The boom of our welding manipulator is driven by a pinion under a rack. Please design the plate that holds the pinion's gearbox on the back of the carriage plate and lets a fitter move it 2 mm up or down to set the mesh.

Datum: pinion axis and carriage plate's back face; x toward the column, z up.

- Carriage: 84 mm bore for the pinion; M10 threads at (97, 6), (97, 101) and (27, 101).
- Pinion: in front of the carriage; its 35 mm shaft runs through your plate.
- Gearbox: side face 32 mm behind the carriage; spigot 80 mm, 3 mm long; four M8 threads on a 95 mm circle, at 45 degrees. Its case reaches x 72 and z ±72.
- Obstacles: a 50 mm washer at (-86.5, -30), a steel block from x 124.

A slip clutch limits the torque to 72 N·m, or 2000 N at the 36 mm pitch radius. Flux dust; 30 a year.

Mesh is set by height alone, so the plate has three upright slots, 11 mm wide, that let it move 2 mm each way on its M10 bolts. At full thrust the teeth push the pinion down with 2000 x tan 20° = 730 N. The slots leave that to friction, so the bolts must be tight.

All three bolts lie outside the gearbox's case, where a spanner reaches them with the drive in place. On the other side the plate ends at x -59, 2.5 mm short of the washer.

A boss, 116 mm in diameter, brings the gearbox's face to 32 mm, while the flange round it is only 12 mm thick. Its 80 mm bore centres the spigot and lets the 35 mm shaft through. The M8 heads sink into seats 14 mm deep, because this side lies flat on the carriage.

Milled from one piece of S235 plate, boss and flange need no weld that could distort the bore.

The part in CadQuery (millimetres):

```python
"""Adjuster plate. Its slots set the pinion's mesh. The boss takes the side face of a worm box 063."""

import cadquery as cq

CLEAR = {8: 9, 10: 11}
PLATE_BACK = -120
WORM = {63: dict(hub=112, spigot=80, circle=95)}
BOOM_BOX_Y = -35
ADJUSTER_T, ADJUSTER_BOLTS = 12, [(97, 6), (97, 101), (27, 101)]

box = WORM[63]
face = BOOM_BOX_Y - box["hub"] / 2 + 3 - PLATE_BACK

plate = (
    cq.Workplane("XZ")
    .moveTo((-59 + 117) / 2, (-74 + 121) / 2)
    .rect(117 + 59, 121 + 74)
    .extrude(-ADJUSTER_T)
    .edges("|Y")
    .fillet(10)
    .pushPoints([(0, 0)])
    .circle(116 / 2)
    .extrude(-face)
    .pushPoints([(0, 0)])
    .hole(box["spigot"])
    .polarArray(box["circle"] / 2, 45, 360, 4)
    .cboreHole(CLEAR[8], 14, 14)
    .pushPoints(ADJUSTER_BOLTS)
    .slot2D(4 + CLEAR[10], CLEAR[10], 90)
    .cutBlind(-ADJUSTER_T)
)

result = plate
```
